This small gear sits on a motor's shaft and drives a quadcopter's rotor at a quarter of the motor's speed. The shaft is 1 mm across and knurled over its last 3.5 mm. The mating gear is acetal with 56 teeth, module 0.3, 20 degree pressure angle and a profile shift of -0.3, at 10.5 mm centres. Its teeth are 2 mm wide and float with the rotor's end play, so they lie anywhere from 0.3 to 2.9 mm from the shaft's end. The motor gives 1.6 mN m at 34,000 rpm and 3 mN m in short peaks. During assembly the gear must pass a 6 mm hole. Forty are used a year.

A quarter of 56 teeth is 14, and 14 teeth at module 0.3 fit the 10.5 mm centres. That few would be undercut at 20 degrees, so the profile is shifted by +0.3, which balances the mating gear's -0.3. The tip diameter becomes 4.98 mm and clears the 6 mm hole.

The face is 3 mm wide and flush with the shaft's end, so it covers the other gear through all its float. At the peak the tooth force is 3/2.1 = 1.43 N. Over 2 mm of contact, with a form factor of 0.28, that bends a tooth at 8.5 MPa, which PA6 bears easily. It also runs quietly on acetal.

The bore is drilled 0.95 mm, so the shaft's knurl cuts in and drives without glue. The blank is turned and then hobbed.

The part in build123d (millimetres):

```python
"""Pinion."""

from math import acos, cos, degrees, pi, radians, sin, tan
from build123d import *

MODULE = 0.3
PINION_TEETH = 14
SHIFT = 0.3
BACKLASH = 0.04
PINION_W = 3
PINION_BORE = 0.95  # the knurl on the motor's shaft cuts into it


def polar(r, angle, about=(0, 0)):
    return about[0] + r * cos(radians(angle)), about[1] + r * sin(radians(angle))


def tip_diameter(teeth, shift):
    return MODULE * (teeth + 2 + 2 * shift)


def spur_outline(teeth, shift):
    """Involute teeth of 20 degrees, the first on +X."""
    pressure, pitch = radians(20), MODULE * teeth / 2
    base, tip = pitch * cos(pressure), tip_diameter(teeth, shift) / 2
    root = tip - 2.25 * MODULE
    thick = MODULE * (pi / 2 + 2 * shift * tan(pressure)) - BACKLASH

    def half(r):
        roll = acos(min(base / r, 1))
        return degrees(thick / (2 * pitch) + tan(pressure) - pressure - tan(roll) + roll)

    flank = (root, (root + tip) / 2, tip)
    with BuildSketch() as outline:
        with BuildLine():
            for k in range(teeth):
                at, step = 360 * k / teeth, 360 / teeth
                rising, falling = ([polar(r, at + way * half(r)) for r in flank] for way in (-1, 1))
                ThreePointArc(*rising)
                ThreePointArc(rising[-1], polar(tip, at), falling[-1])
                ThreePointArc(*falling)
                ThreePointArc(falling[0], polar(root, at + step / 2), polar(root, at + step - half(root)))
        make_face()
    return outline.sketch


with BuildPart() as pinion:
    extrude(spur_outline(PINION_TEETH, SHIFT), amount=PINION_W, dir=(0, 0, 1))
    Hole(PINION_BORE / 2)

result = pinion.part
```
